- What it does: shuts the rear of a robot's tool housing, behind the driver board of the last joint.
- Datum: the housing's mouth, z inward, angles round its axis.
- Housing bore 48.2 mm. Screws of M2.5 can come through its wall at 0° and 180°, 4 mm in.
- Board, 37 mm across, with its outer face at z = 10.4 and plugs standing on it toward the mouth. The drive behind it starts at z = 12.
- Leads enter through the wall 8 mm in, at 90° and 315°.
- Outside, the wrist's barrel turns past only 2 mm from the mouth.
- Keeps fingers and dust out; no load.
- Opened only for service. 200 a year.

With 2 mm to the turning barrel, a screw head on the outer face would be a risk. The lid therefore lies flush in the bore and is held from the sides.

It is a disc of 48.1 mm, 0.05 mm a side smaller than the bore, and 1.5 mm thick, which leaves 8.9 mm over the board for plugs. Two lugs stand on its inner face at 0° and 180°. Each is 8 mm wide and about 4.5 mm thick, and reaches z = 7. Each has an M2.5 thread at z = 4 for a screw through the housing wall.

The lugs keep outside 19.5 mm from the axis, beyond the board's edge, and end 5 mm short of the drive. At 0° and 180° they also stay out of the leads' way.

Disc and lugs are milled in one piece from 6061. Threads cut in the metal stand repeated opening.

The model, in OpenSCAD:

```openscad
// Yoke lid. Closes the tool housing behind its driver.

$fn = 192;
eps = 0.01;

od = 48;
BORE_PLAY = 0.2;  // round a cartridge, filled with thermal paste
YOKE_X = 28;
YOKE_LID_D = od + BORE_PLAY / 2;
YOKE_LID_SCREW_X = 32;

d = YOKE_LID_D;

module tabs() {
    linear_extrude(7)
        intersection() {
            difference() {
                circle(d = d);
                square([d - 9, d + 2 * eps], center = true);
            }
            square([d + 2 * eps, 8], center = true);
        }
}

difference() {
    union() {
        cylinder(d = d, h = 1.5);
        tabs();
    }
    for (angle = [0, 180])
        rotate([0, 0, angle])
            translate([d / 2 - 5, 0, YOKE_LID_SCREW_X - YOKE_X])
                rotate([0, 90, 0])
                    cylinder(d = 2.5, h = 5 + eps);
}
```
